- Job: keep splashes and dust out of a robot controller behind its removable socket panel.
- Datum: panel centre, seen from outside, x right and y up.
- The housing has a 44 × 56 mm window inside a rebate of 50 × 62 mm, corner radius 10 mm, 1 mm deep.
- The flat panel closes on the housing with four M2.5 screws at (±24.2, ±29.5).
- Two board sockets reach the panel: network, 16 × 13.4 mm at (10.5, −13.5); USB, 9 × 3.2 mm at (−8, −18.7).
- Behind the panel lie nuts of 14 mm across flats at (−12, −1) and (−12, 17), one of 19 mm at (9.5, 17), and a 9.4 mm round connector body at (15.5, 0.5). They must seat on the panel itself.
- Indoor air up to 45 °C, some steam.
- 1,000 a year.

The seal has to follow the rim and close round two sockets, yet leave the nuts on metal. One flat piece of soft closed-cell EPDM foam can do all three, with its socket openings cut smaller than the sockets; open-cell foam would soak up water and pass it on. Laser cutting needs no tool for 1,000 a year.

The sheet is 1.5 mm thick. The 1 mm rebate squeezes it by a third, and the panel still closes metal to metal. The outline is 49.6 × 61.6 mm, 0.2 mm inside the rebate all round. Its 9.8 mm corners stay clear of the panel screws.

Openings of the sockets' own size would only touch them: the foam would have no grip, and a socket 0.2 mm off centre would leave a gap for splashes. So both openings are 1 mm smaller in width and in height, 15 × 12.4 mm and 8 × 2.2 mm, and the foam grips by 0.5 mm on every side. Once the panel is on, see that no foam has folded over a socket's mouth. One large opening frees all the nuts, but only just at their corners: by 0.03 mm above the 19 mm nut and 0.1 mm below the lower 14 mm nut. So tighten the nuts before the foam goes on, these two with a flat toward the near edge, which then clears them by over 1 mm. The opening's lower edge is stepped: it drops to y = −9.2 below the 14 mm nut, but stops at −4.6 over the network socket. That leaves a 2.7 mm bridge of foam above the socket's opening. The outer rim beside the opening is 2.8 mm wide.

The model, in CadQuery:

```python
"""Panel gasket. It sticks to the panel's back once the nuts are tight, seals its rim, grips the board's two sockets, and leaves room for the nuts."""

import cadquery as cq

BOARD = 1.6
LID_THICK = 2
PORT_WINDOW = (44, 56, 7)
PORT_MIDDLE = 42
GASKET = 1.5
GASKET_LAP = 3
SOCKET_GRIP = 0.5  # how much smaller than its socket an opening is, on every side
STANDOFF = 18
BOARD_PORTS = {"network": (-10.5, 6.9, 16, 13.4), "usb": (8, 1.7, 9, 3.2)}  # middle: to the left seen from outside, over the board's top; width, height


def rounded(points):
    """An outline through corners (x, y, radius)."""
    corners = [p[:2] for p in points]
    sketch = cq.Sketch().polygon(corners + corners[:1])
    for x, y, radius in points:
        sketch = sketch.reset().vertices(cq.selectors.NearestToPointSelector((x, y, 0))).fillet(radius)
    return sketch.reset()


BOARD_TOP = LID_THICK + STANDOFF + BOARD
GASKET_REBATE = PORT_WINDOW[0] + 2 * GASKET_LAP, PORT_WINDOW[1] + 2 * GASKET_LAP, PORT_WINDOW[2] + GASKET_LAP

width, height, corner = GASKET_REBATE
half, top = PORT_WINDOW[0] / 2, PORT_WINDOW[1] / 2
gasket = (
    cq.Workplane("XY")
    .box(width - 0.4, height - 0.4, GASKET, centered=(True, True, False))
    .edges("|Z")
    .fillet(corner - 0.2)
)
for x, over, *size in BOARD_PORTS.values():
    opening = (
        cq.Workplane("XY")
        .box(*(side - 2 * SOCKET_GRIP for side in size), GASKET, centered=(True, True, False))
        .edges("|Z")
        .fillet(0.5)
        .translate((-x, BOARD_TOP + over - PORT_MIDDLE, 0))
    )
    gasket = gasket.cut(opening)

window = rounded([(half, top, 7), (-half, top, 7), (-half, -9.2, 7), (-2, -9.2, 2), (-2, -4.6, 2), (half, -4.6, 5)])
gasket = gasket.cut(cq.Workplane("XY").placeSketch(window).extrude(GASKET))

result = gasket
```
